- Holds a corrugated hose alongside a robot's upper arm.
- Datum: the arm tube's axis. The tube is 110 across, painted, and may not be drilled.
- Hose: 36 mm over its ribs, which are 9 apart and 2.5 deep. Its axis runs parallel to the tube's, 79 mm from it.
- A steel band clamp, 18 wide, is at hand to go round the tube.
- The air tube inside the hose pulls along it with up to 24 N as the arm moves. The hose must not creep.
- It must be possible to change the hose without loosening the band.
- Wet wiping, steady motion. 80 a year.

Two grips that don't depend on each other are wanted: the band for the arm, and a screw for the hose. So the holder is a foot with a ring beside it.

The foot is 20 wide and 4 thick, hollowed to the tube's radius of 55. The band lies over its first 20 mm and draws it down without a hole in the arm. The ring starts 1 mm past the band, so the hose can be freed with the band left tight.

The ring is 12 long, more than one rib pitch, so it always has a rib to hold against the 24 N. Its bore is 35.5 on a 36 mm hose, its wall about 6 mm. A 2 mm slit runs out between two lugs, and an M4 screw through them closes it.

At 80 a year a mould wouldn't pay. Printed from PA12 powder, saddle, ring and lugs come in one piece without one, and the nylon bends at the slit without cracking.

The model, in FreeCAD:

```python
"""Upper hose holder. A foot that the strap draws onto the link, and a slit ring that a screw draws onto the hose; z runs along the link."""

import FreeCAD as App
import Part
from FreeCAD import Vector

UPPER_TUBE_R = 55
HOSE_D = 36
STRAP_W = 18
HOLDER_FOOT = 4
HOLDER_RING = 6
HOLDER_L = 12
HOLDER_LUG = 10
CLEAR = {3: 3.4, 4: 4.5, 5: 5.5, 6: 6.6, 8: 9, 10: 11, 12: 13.5}
Y = Vector(0, 1, 0)


def hose_offset(r):
    return r + HOLDER_FOOT + 2 + HOSE_D / 2


def holder_screw_place(r, side):
    return Vector(hose_offset(r) + HOSE_D / 2 + HOLDER_RING + 4.5, side * HOLDER_LUG / 2, STRAP_W / 2 + 1 + HOLDER_L / 2)


r = UPPER_TUBE_R
x = hose_offset(r)
z = STRAP_W / 2 + 1

foot = Part.makeBox(HOLDER_FOOT + 3, 20, STRAP_W + HOLDER_L + 2, Vector(r - 3, -10, -z))
ring = Part.makeCylinder(HOSE_D / 2 + HOLDER_RING, HOLDER_L, Vector(x, 0, z))
lug = Part.makeBox(HOSE_D / 2 + HOLDER_RING + 9.5, HOLDER_LUG, HOLDER_L, Vector(x, -HOLDER_LUG / 2, z))
holder = foot.multiFuse([ring, lug]).removeSplitter()

slit = Part.makeBox(HOSE_D, 2, HOLDER_L + 2, Vector(x, -1, z - 1))
hose = Part.makeCylinder(HOSE_D / 2 - 0.25, HOLDER_L + 2, Vector(x, 0, z - 1))
tube = Part.makeCylinder(r, 100, Vector(0, 0, -50))
screw = Part.makeCylinder(CLEAR[4] / 2, HOLDER_LUG + 1, holder_screw_place(r, 1) + Y * 0.5, Y * -1)
for tool in (slit, hose, tube, screw):
    holder = holder.cut(tool)

result = holder.removeSplitter()
Part.show(result)
```
